- Covers a toy rover's turning gears, keeps them in view, and carries the neck and a turning dish.
- Datum: middle of the body's oval rim; x to the rear, y right, z up.
- Rim: 61.4 x 52.4 mm at z = 0. Pegs 2.4 across and 3 high at (-20.7, ±22.8) and (21, 22.8); their distances scatter by 0.22.
- Below: a hub at x = 2.8 turns up to z = 6.2.
- Dish axis at (20.6, -17.5): a 4.8 mm foot needs a bearing. The gear under it, its top at z = 1.3, must be kept down. A 10.3 mm disc turns above z = 7.4.
- Neck at x = -9.5: a 10.2 mm foot at z = 11.7, rising 12° to the rear. Two prongs, 1.1 x 4 mm and 2 mm either side, have 0.35 mm barbs that catch at z = 5.75.
- Behind: a tray, hinged at x = 28.2 and z = -3.2, swings up until it stops against the dome's rear at y = 0.
- Pushed on by a child's thumbs; sunlight.
- 100,000 a year.

The gears must be seen, so it is clear polycarbonate from a polished mould: a 1.2 mm shell that rises 12.2 mm and clears the hub. It must be a UV-stabilised grade, since sunlight yellows plain PC and makes it brittle.

Three round seats would fight the pegs' 0.22 mm of scatter. Only the front right one is round and places the dome. The other two are slots that point at it, with 0.25 mm either way. Ribs in all three crush to grip, by less than I would use in ABS, since PC bears less steady stress.

The prongs can't catch under the 1.2 mm shell, where they would be too short to bend. A well reaches down to z = 5.8, so that about 5.5 mm of prong springs, at 1.5 x 1.1 x 0.33 / 5.5² = 1.8% strain.

For the dish, a low turret has a 5 mm bore. The bore's lower end at z = 1.5 keeps the gear down with 0.2 mm of play. Shallow lines, 0.15 mm deep, decorate the outside.

The model, in CadQuery:

```python
"""Dome."""

from math import atan2, cos, degrees, radians, sin, sqrt, tan
import cadquery as cq

WALL = 1.2
DRAFT, LEAST_DRAFT = 0.8, 0.6
PLAY = 0.2  # running fits, on the diameter and along the axis
GRIP = 0.04  # snug seats that are held some other way too, on the diameter
CRUSH, CRUSH_RIB = 0.2, 0.22  # press fits: how much too tight their ribs are on the diameter, and a rib's foot
RIM = (30.7, 26.2)
DOME_HEIGHT, DOME_SINK, DOME_RINGS, DOME_SPOKES, TURRET_Z = 12.2, 4, (0.38, 0.7, 0.95), 12, 4.2
LUGS, LUG_D, PEG_D, PEG_LENGTH = ((-20.7, -22.8), (-20.7, 22.8), (21, 22.8)), 4.8, 2.4, 3
LUG_SLOT = 0.25
SUN_X = 2.8
DISH_ORBIT, DISH_ANGLE, TURRET_R = 24.9, -44.5, 6.5
NECK_X, NECK_Z, NECK_SLOPE, NECK_CATCH_Z = -9.5, 11.7, 12, 5.8
PRONG_X = 2
PRONG = (1.1, 4)
DISH_SEAT_Z = 1.3


def polar(r, angle, about=(0, 0)):
    return (about[0] + r * cos(radians(angle)), about[1] + r * sin(radians(angle)))


DISH_AT = polar(DISH_ORBIT, DISH_ANGLE, (SUN_X, 0))


def placed(body, at, turn=0):
    """A body turned about z and then moved to its place."""
    return body.rotate((0, 0, 0), (0, 0, 1), turn).translate((*at, 0))


def turned(profile, at=(0, 0)):
    """A profile of (radius, z) revolved about z."""
    return cq.Workplane("XZ").polyline(profile).close().revolve(360, (0, 0, 0), (0, 1, 0)).translate((*at, 0))


def boss(d, z0, z1, at=(0, 0), draft=DRAFT, lead=0):
    """A round boss or hole that is d across at z0 and narrows toward z1; lead chamfers that end."""
    r = d / 2 - (z1 - z0) * tan(radians(draft))
    end = [(r, z1 - lead), (r - lead, z1)] if lead else [(r, z1)]
    return turned([(0, z0), (d / 2, z0), *end, (0, z1)], at)


def seat(d, z0, z1, at=(0, 0), lead=0.3, draft=0):
    """A bore from its chamfered mouth at z0 to z1, where it is d across."""
    mouth = d / 2 + abs(z1 - z0) * tan(radians(draft))
    return turned([(0, z0), (mouth + lead, z0), (mouth, z0 + lead * (1 if z1 > z0 else -1)), (d / 2, z1), (0, z1)], at)


def slot_seat(d, z0, z1, play, lead):
    """A drafted seat from its chamfered mouth at z0 up to z1, drawn out along x by play each way."""
    mouth = d / 2 + (z1 - z0) * tan(radians(LEAST_DRAFT))
    side = [(mouth + lead, z0), (mouth, z0 + lead), (d / 2, z1)]
    plane = cq.Workplane("YZ", origin=(-play, 0, 0))
    middle = plane.polyline([*side, *[(-y, z) for y, z in side[::-1]]]).close().extrude(2 * play)
    end = plane.polyline([(0, z0), *side, (0, z1)]).close().revolve(180, (0, 0, 0), (0, 1, 0))
    return middle.union(end).union(end.rotate((0, 0, 0), (0, 0, 1), 180))


def ribbed_seat(body, d, z0, z1, at=(0, 0), ribs=4, lead=0.2, crush=CRUSH, play=0, turn=0):
    """A press seat for a pin of diameter d, from its mouth at z0: the bore has draft, and only its narrow ribs are tight; they crush at about 10 N a millimetre, which leaves 15 to 24 MPa in the hubs.
    With play it is a slot, which lies at the angle turn."""
    bore, tip = d / 2 + GRIP / 2, (d - crush) / 2
    if play:
        body = body.cut(placed(slot_seat(2 * bore, z0, z1, play, lead), at, turn))
    else:
        body = body.cut(seat(2 * bore, z0, z1, at, lead, LEAST_DRAFT))

    def section(z, r):
        foot = bore + 0.06
        return cq.Wire.makePolygon(
            [
                cq.Vector(foot, -CRUSH_RIB / 2, z),
                cq.Vector(foot, CRUSH_RIB / 2, z),
                cq.Vector(r, CRUSH_RIB / 8, z),
                cq.Vector(r, -CRUSH_RIB / 8, z),
            ],
            close=True,
        )

    ridge = cq.Workplane(
        obj=cq.Solid.makeLoft([section(z0 + lead, bore + 0.05), section(z0 + lead + 0.3, tip), section(z1, tip)], True)
    )
    for k in range(ribs):
        body = body.union(placed(ridge, at, turn + 360 * (k + 0.5) / ribs))
    return body


def block(x0, x1, y0, y1, z0, z1, draft=0):
    """A block that narrows with draft from z0 to z1."""
    long, wide, high = x1 - x0, y1 - y0, z1 - z0
    base = cq.Workplane("XY", origin=((x0 + x1) / 2, (y0 + y1) / 2, z0)).rect(long, wide)
    if not draft:
        return base.extrude(high)
    lean = 2 * high * tan(radians(draft))
    return base.workplane(offset=high).rect(long - lean, wide - lean).loft(ruled=True)


def ellipsoid(depth):
    """The dome's surface so far under its skin; the poles lie below the rim."""
    high = DOME_HEIGHT + DOME_SINK
    long, wide = (r / sqrt(1 - (DOME_SINK / high) ** 2) for r in RIM)
    ball = cq.Workplane("XY").sphere(1).rotate((0, 0, 0), (0, 1, 0), 90).val()
    stretch = cq.Matrix([[long - depth, 0, 0, 0], [0, wide - depth, 0, 0], [0, 0, high - depth, -DOME_SINK]])
    return cq.Workplane(obj=ball.transformGeometry(stretch))


def dome_skin(depth=0):
    """The dome's outer body, or with a depth the room under it."""
    turret = (DISH_AT[0] - 0.3, DISH_AT[1])
    return (
        ellipsoid(depth)
        .union(boss(2 * (TURRET_R - depth) + 0.1, -2, TURRET_Z - depth, turret, draft=1.5))
        .cut(boss(2 * (5.5 + depth), TURRET_Z - depth, DOME_HEIGHT, turret, draft=-3))
        .cut(block(-40, 40, -40, 40, -30, -1 if depth else 0))
    )


lines = cq.Workplane("XY")
for size in DOME_RINGS:
    ring = (
        cq.Workplane("XY", origin=(0, 0, 0.6))
        .ellipse(RIM[0] * size + 0.15, RIM[1] * size + 0.15)
        .ellipse(RIM[0] * size - 0.15, RIM[1] * size - 0.15)
        .extrude(DOME_HEIGHT)
    )
    lines = lines.union(ring)
for k in range(DOME_SPOKES // 2):
    spoke = block(-RIM[0], RIM[0], -0.15, 0.15, 0.6, DOME_HEIGHT + 0.6)
    lines = lines.union(placed(spoke, (0, 0), 360 * k / DOME_SPOKES))
lines = lines.cut(boss(2 * TURRET_R + 1.5, 0, DOME_HEIGHT + 1, DISH_AT, draft=0)).cut(ellipsoid(0.15))

x, y = PRONG_X + PRONG[0] / 2 + 0.07, PRONG[1] / 2 + 0.1
room = (
    dome_skin(WALL)
    .cut(boss(8.4, NECK_CATCH_Z, DOME_HEIGHT, (NECK_X, 0), draft=-DRAFT))
    # the neck's long prongs catch under this well
    .union(block(NECK_X - x, NECK_X + x, -y, y, NECK_CATCH_Z, NECK_Z - 1.8, draft=LEAST_DRAFT))
    .cut(boss(7.2, DISH_SEAT_Z + PLAY, TURRET_Z, DISH_AT, draft=0))
    # backs the place where the raised tray stops
    .cut(block(RIM[0] - 4.7, RIM[0], -0.55, 0.55, 0, 7, draft=-DRAFT))
)

neck_top = block(-5.8, 5.8, -5.8, 5.8, 0, 4).rotate((0, 0, 0), (0, 1, 0), -NECK_SLOPE).translate((NECK_X, 0, NECK_Z))
dome = dome_skin().cut(lines).union(boss(10.6, 7, 14, (NECK_X, 0))).cut(neck_top)
for x, y in LUGS:
    toward = degrees(atan2(-y, -x / 1.6))
    web = cq.Workplane("XY").polyline([(0, -1.8), (6, -3.4), (6, 3.4), (0, 1.8)]).close().extrude(1.2)
    dome = (
        dome.union(boss(LUG_D, 0, PEG_LENGTH + WALL, (x, y), lead=0.3))
        .union(placed(web, (x, y), toward))
        .union(placed(block(1, 6.4, -0.55, 0.55, 1, 3), (x, y), toward))
    )
dome = dome.cut(room)
# the front right seat is round and places the dome; the other two are slots that point at it, with a rib on each flank
for at, shape in zip(LUGS, (dict(ribs=2, play=LUG_SLOT, turn=90), dict(ribs=4), dict(ribs=2, play=LUG_SLOT))):
    dome = ribbed_seat(dome, PEG_D, 0, PEG_LENGTH + 0.1, at, crush=0.7 * CRUSH, **shape)  # PC bears less steady stress than ABS
for way in (-1, 1):
    x = NECK_X + way * PRONG_X
    dome = dome.cut(
        block(
            x - PRONG[0] / 2 - 0.02 - 0.5 * (way > 0),
            x + PRONG[0] / 2 + 0.02 + 0.5 * (way < 0),
            -PRONG[1] / 2 - 0.05,
            PRONG[1] / 2 + 0.05,
            NECK_Z - 1.9,
            15,
        )
    )
dome = dome.cut(seat(5, TURRET_Z, DISH_SEAT_Z, DISH_AT))

result = dome
```
